Closes the bottom of a machine cabinet and carries its electrical gear. Positions are from the cabinet's middle, x to the right and y to the rear.

- The cabinet is 750 x 800 mm outside, with a 40 x 40 mm post (corner radius 3 mm) in each corner. Wall panels close against the outside, so nothing may project.
- It lies on four rails whose 8 mm slots run at x = ±355 and y = ±380 and take M5 nuts.
- A gear plate of 5 kg stands on it, held by M4 screws at x = -98, y = -255, -5 and 245.
- A mains filter takes M4 at (117, 308.5) and (203, 351.5); an earth lug takes M4 at (-320, -150).
- All M4 screws are driven from above, with no hand underneath.
- It must conduct to the earth lug.
- 60 a year.

A flat sheet does this job, so I laser it from 5052-H32 and leave it bare for the earth lug. Nothing is bent.

The outline stays 0.5 mm inside the cabinet on every side. The four corner notches clear the posts by the same 0.5 mm, with a 3.5 mm inner radius that follows the post's 3 mm corner.

Thickness comes from sag. Taking the 5 kg as 50 N in the middle of a 670 mm span, a 3 mm sheet dips about 1.5 mm. At 2 mm it would dip 3.4 times as much, and the tall gear plate would lean.

Eight 5.5 mm holes, 520 mm apart in pairs, lie over the rails' slots. For the six M4 screws I cut 5.4 mm holes for clinch nuts pressed in from below, since nobody can hold a loose nut there.

The part in build123d (millimetres):

```python
"""Floor."""

from collections import namedtuple
from build123d import *

WAYS = {"+X": (1, 0, 0), "-X": (-1, 0, 0), "+Y": (0, 1, 0), "-Y": (0, -1, 0), "+Z": (0, 0, 1), "-Z": (0, 0, -1)}
PITCH = {3: 0.5, 4: 0.7, 5: 0.8, 6: 1, 8: 1.25}  # ISO coarse threads
CORE = {3: 2.5, 4: 3.3, 5: 4.2, 6: 5, 8: 6.8}
CLEARANCE = {3: 3.4, 4: 4.5, 5: 5.5, 6: 6.6}
COUNTERBORE = {3: 6, 4: 7.5, 5: 9.5}
RUN_OUT = 2.5  # pitches of core hole under a blind thread
REAM_STOCK, REAM_ROOM = 0.2, 0.6  # left for the reamer, and drilled beyond it
LEAD_IN = 0.4
HIGH = (Align.CENTER, Align.CENTER, Align.MAX)
Holes = namedtuple("Holes", "kind way spots d depth through head sink", defaults=(True, 0, 0))  # way: the face they open to


def drilled(d, way, spots, depth, through=True):
    return Holes("drilled", way, spots, d, depth, through)


def clear(size, way, spots, depth, sink=0):
    return Holes("drilled", way, spots, CLEARANCE[size], depth, True, COUNTERBORE[size] if sink else 0, sink)


def mouths(holes):
    return [Plane(spot, z_dir=WAYS[holes.way]).location for spot in holes.spots]


def cut_holes(table):
    """Cuts a table of holes into the part being built."""
    for holes in table.values():
        with Locations(*mouths(holes)):
            Cylinder(holes.d / 2, holes.depth, align=HIGH, mode=Mode.SUBTRACT)
            if holes.kind == "tapped" and not holes.through:
                Cylinder(CORE[holes.d] / 2, holes.depth + RUN_OUT * PITCH[holes.d], align=HIGH, mode=Mode.SUBTRACT)
            if holes.kind in ("reamed", "bored"):
                Cone(holes.d / 2, holes.d / 2 + LEAD_IN, LEAD_IN, align=HIGH, mode=Mode.SUBTRACT)
            if holes.kind == "reamed" and not holes.through:
                Cylinder((holes.d - REAM_STOCK) / 2, holes.depth + REAM_ROOM, align=HIGH, mode=Mode.SUBTRACT)
            if holes.kind == "countersunk":
                Cone(holes.d / 2, holes.head / 2, (holes.head - holes.d) / 2, align=HIGH, mode=Mode.SUBTRACT)
            elif holes.head:
                Cylinder(holes.head / 2, holes.sink, align=HIGH, mode=Mode.SUBTRACT)


def around(size):
    return (-size / 2, size / 2)


SIDES = (-1, 1)
INNER_W = 670
INNER_D = 720
PROFILE = 40
OUTER_W, OUTER_D = INNER_W + 2 * PROFILE, INNER_D + 2 * PROFILE
POST_X, POST_Y = (INNER_W + PROFILE) / 2, (INNER_D + PROFILE) / 2
FLOOR_T = 3
PANEL_PITCH = 520  # between the two screws on a rail
EDGE_GAP, NOTCH_R = 0.5, 3.5


def notched_outline():
    """The floor's outline: the cabinet's footprint less the four posts."""
    with BuildSketch() as outline:
        Rectangle(OUTER_W - 2 * EDGE_GAP, OUTER_D - 2 * EDGE_GAP)
        with GridLocations(2 * POST_X + PROFILE, 2 * POST_Y + PROFILE, 2, 2):
            RectangleRounded(2 * (PROFILE + EDGE_GAP), 2 * (PROFILE + EDGE_GAP), NOTCH_R, mode=Mode.SUBTRACT)
    return outline.sketch


def rim_spots(z, along=around(PANEL_PITCH)):
    """Screws over the slots of the four rails of one level."""
    return [(side * POST_X, y, z) for side in SIDES for y in along] + [(x, side * POST_Y, z) for side in SIDES for x in along]


MOUNT_AT = (-120, -5)
MOUNT_SCREWS = [(x, 22) for x in (-250, 0, 250)]
EARTH_AT = (-320, -150)
CLINCH_D = 5.4
FILTER_AT, FILTER_SCREWS = (160, 330), [(43 * side, 21.5 * side) for side in SIDES]  # the mains filter lies on the bare floor


def shifted(at, points, z):
    return [(at[0] + x, at[1] + y, z) for x, y in points]


FLOOR_HOLES = {"frame": clear(5, "+Z", rim_spots(FLOOR_T), FLOOR_T),
               "nuts": drilled(CLINCH_D, "-Z", [*shifted(MOUNT_AT, [(back, -x) for x, back in MOUNT_SCREWS], 0), (*EARTH_AT, 0), *shifted(FILTER_AT, FILTER_SCREWS, 0)], FLOOR_T)}

with BuildPart() as floor:
    extrude(notched_outline(), amount=FLOOR_T)
    cut_holes(FLOOR_HOLES)

result = floor.part
```
